The control face of a laboratory chiller has a display and five keys under one clear film. This sheet lies beneath the film, on the floor of a plastic recess. It gives the face its white ground and hides the display's edges.

Datum: a point on the face's centre line; x right, y up.
- Flat floor: 121.2 mm wide, straight at the top at y = 33.7. Its lower edge is an arch, from y = -38.9 at the sides to -48.8 in the middle.
- Display: 69 × 47 mm, centred at y = 2.5, in an opening of 69.6 × 47.6 mm.
- Above this sheet: a clear adhesive spacer, 0.25 mm thick, with a window of 64.5 × 42.5 mm over the display. One slot of 75.8 × 19 mm with 6 mm corners, centred at x = 0, y = -32, leaves the film free to flex round all five keys.
- The film's underside is 0.5 mm above the floor.
- Keys: 11.4 mm in diameter, at y = -32 and x = 0, ±14.2 and ±28.4. Each sinks 0.4 mm when pressed, rim included.
- Indoors, dry behind the film. 1,000 a year.

White PET, 0.25 mm thick, fills what the spacer leaves under the film. Everything about the sheet is flat, so a steel-rule die cuts outline, window and slot in one stroke, and the tool is cheap enough for 1,000 a year.

The outline is 121 mm wide and stops 0.1 mm short of the recess's corner radii, so the sheet lies flat instead of riding up on them.

The window matches the spacer's, 64.5 × 42.5 mm. The sheet therefore reaches 2.55 mm over each side of the display's opening and covers both the gap and the display's edge.

All five keys share one slot like the spacer's, 75.8 × 19 mm with 6 mm corners, centred at x = 0, y = -32. A pressed key's rim goes down 0.4 mm, but the sheet's face is only 0.25 mm below it. A hole of 11.6 mm for each key would clear the rims alone: the film runs on past a key's rim and sinks with it, and at the hole's edge, 0.1 mm outside the rim, it would land on the sheet after about 0.25 mm, some 0.15 mm short of the full stroke. The slot leaves a strip of 3.75 mm below the window, the sheet's narrowest.

In the slot, the recess's floor, 0.5 mm below the film, leaves 0.1 mm to spare, but its own colour would show round the keys, where the face must be white. The film's designer is therefore asked to print the film white on its underside there, round the keys, over the slot and 0.5 mm past its edge: 76.8 × 20 mm in all. The ink takes about 0.02 mm of the 0.1 mm and leaves 0.08 mm.

The part in CadQuery (millimetres):

```python
"""Overlay."""

from math import cos, radians, sin, sqrt
import cadquery as cq

BEZEL_H = 4.5
WELL_HALF, WELL_CORNER, WELL_CROWN, WELL_R = 61.5, 38.5, 48.7, 2
FACE_TILT = 8
FACE_DEPTH = 6
FACE_TOP = 34
OVERLAY_T = 0.25
WELL_V = -(FACE_DEPTH + BEZEL_H) * sin(radians(FACE_TILT))  # y of the outline's middle, before its top is cut flat
WINDOW_W, WINDOW_H, WINDOW_V = 64.5, 42.5, 2.5
KEY_PITCH, KEY_V, KEY_SLOT_W = 14.2, -32, 19
KEYS = [(k * KEY_PITCH, KEY_V) for k in range(-2, 3)]


def face_sheet(thick, grow=-1):
    """The recess's outline: straight sides and an arched bottom, moved out by grow (in, if negative), and a flat top that stays put."""
    lean = cos(radians(FACE_TILT))
    corner, crown = WELL_CORNER * lean, WELL_CROWN * lean
    arch = (WELL_HALF ** 2 + (crown - corner) ** 2) / (2 * (crown - corner))
    u = WELL_HALF + grow
    v = crown - arch + sqrt((arch + grow) ** 2 - u ** 2)
    top = FACE_TOP - 0.4
    return (
        cq.Workplane("XY")
        .moveTo(-u, top)
        .lineTo(u, top)
        .lineTo(u, WELL_V - v)
        .threePointArc((0, WELL_V - (crown + grow)), (-u, WELL_V - v))
        .close()
        .extrude(thick)
        .edges("|Z")
        .edges("<Y")
        .fillet(WELL_R + grow)
    )


window = (
    cq.Workplane("XY")
    .box(WINDOW_W, WINDOW_H, 6)
    .edges("|Z")
    .fillet(2)
    .translate((0, WINDOW_V, 0))
)
slot = (  # one for all the keys, like the spacer's: the film round a pressed key sinks too
    cq.Workplane("XY")
    .box((len(KEYS) - 1) * KEY_PITCH + KEY_SLOT_W, KEY_SLOT_W, 6)
    .edges("|Z")
    .fillet(6)
    .translate((0, KEY_V, 0))
)

result = face_sheet(OVERLAY_T).cut(window).cut(slot)
```
